- Needed: 20,000 a year, for the second reduction of a small servo.
- It turns freely on a fixed 1.5 mm steel pin and stands on a thrust face, the datum for heights.
- From 0 to 0.8 mm it carries a 46-tooth wheel, 14.1 mm across, which must turn with it.
- It drives a wheel of 49 teeth, module 0.3, 20°, profile shift -0.5, 9.0 mm away. Those teeth lie from 1.1 to 2.0 mm, 0.3 mm above the 46-tooth wheel.
- Another gear on the same pin stands on its top face at 2.3 mm and turns at a different speed.
- Torque up to 23 mN m, both ways; about 6,750 rpm; greased.

With only 0.3 mm between the two wheels, a hob has no room to run out beside a wheel made in one piece with this gear. So the pinion is cut separately, end to end, and its wheel is pressed on.

Centres of 9.0 mm at module 0.3 leave 11 teeth, shifted out by 0.4 against undercut. The tooth force is 23 mN m / 1.65 mm = 14 N, roughly 150 MPa at the tooth root over a 0.9 mm face, which brass stands.

Over the lowest 0.8 mm the teeth are turned down to 3.3 mm. This stub enters a matching toothed hole, so the flanks carry the torque, and the full teeth above form a shoulder for the wheel.

Only 0.64 mm of metal lies between bore and tooth root, and pressing squeezes the bore. It is therefore reamed to 1.51 mm last, with the wheel on. A countersink below guides it over the pin.

CAD program (CadQuery, mm):

```python
"""First pinion."""

import math
import cadquery as cq

LEAD_IN = 0.3
PRESSURE_ANGLE = 20
PINION_LASH = 0.015
module, teeth, shift, backlash = 0.3, 11, 0.4, PINION_LASH  # backlash comes off each tooth
SLIP = 0.01  # clearance of the bore on its pin, on the diameter

pitch_r = module * teeth / 2
tip_r = pitch_r + module * (1 + shift)
root_r = tip_r - 2.25 * module

FIRST_WHEEL_Z, FIRST_PINION_TOP = (14.5, 15.3), 16.8
GEAR_EDGE = 0.1
PIN_D = 1.5
GEAR_BORE = PIN_D + SLIP


def polar(radius, angle):
    return radius * math.cos(angle), radius * math.sin(angle)


def tooth_outline(tip):
    """Involute teeth, the first on +X; tip sets the outer radius."""
    pressure, root = math.radians(PRESSURE_ANGLE), root_r
    base = pitch_r * math.cos(pressure)
    thickness = module * (math.pi / 2 + 2 * shift * math.tan(pressure)) - backlash
    involute = lambda a: math.tan(a) - a
    half = lambda r: thickness / (2 * pitch_r) + involute(pressure) - involute(math.acos(min(base / r, 1)))
    radii, step = (root, (root + tip) / 2, tip), 2 * math.pi / teeth
    outline = cq.Workplane("XY").moveTo(*polar(root, -half(root)))
    for middle in (k * step for k in range(teeth)):
        rising, falling = ([polar(r, middle + side * half(r)) for r in radii] for side in (-1, 1))
        outline = (
            outline.threePointArc(rising[1], rising[2])
            .threePointArc(polar(tip, middle), falling[2])
            .threePointArc(falling[1], falling[0])
            .threePointArc(polar(root, middle + step / 2), polar(root, middle + step - half(root)))
        )
    return outline.close()


def pinion_blank(stub, length, bore=GEAR_BORE):
    """(radius, height) corners of the turned blank, stub first, with the lead-in of its bore."""
    e = GEAR_EDGE
    return [
        (bore / 2, LEAD_IN),
        (bore / 2 + LEAD_IN, 0),
        (pitch_r - e, 0),
        (pitch_r, LEAD_IN),
        (pitch_r, stub),
        (tip_r, stub),
        (tip_r, length - e),
        (tip_r - e, length),
        (bore / 2, length),
    ]


def span(heights):
    return heights[1] - heights[0]


length = FIRST_PINION_TOP - FIRST_WHEEL_Z[0]
blank = pinion_blank(span(FIRST_WHEEL_Z), length)

result = (
    cq.Workplane("XZ")
    .polyline(blank)
    .close()
    .revolve(360, (0, 0), (0, 1))
    .intersect(tooth_outline(tip_r + 0.01).extrude(length))
)
```
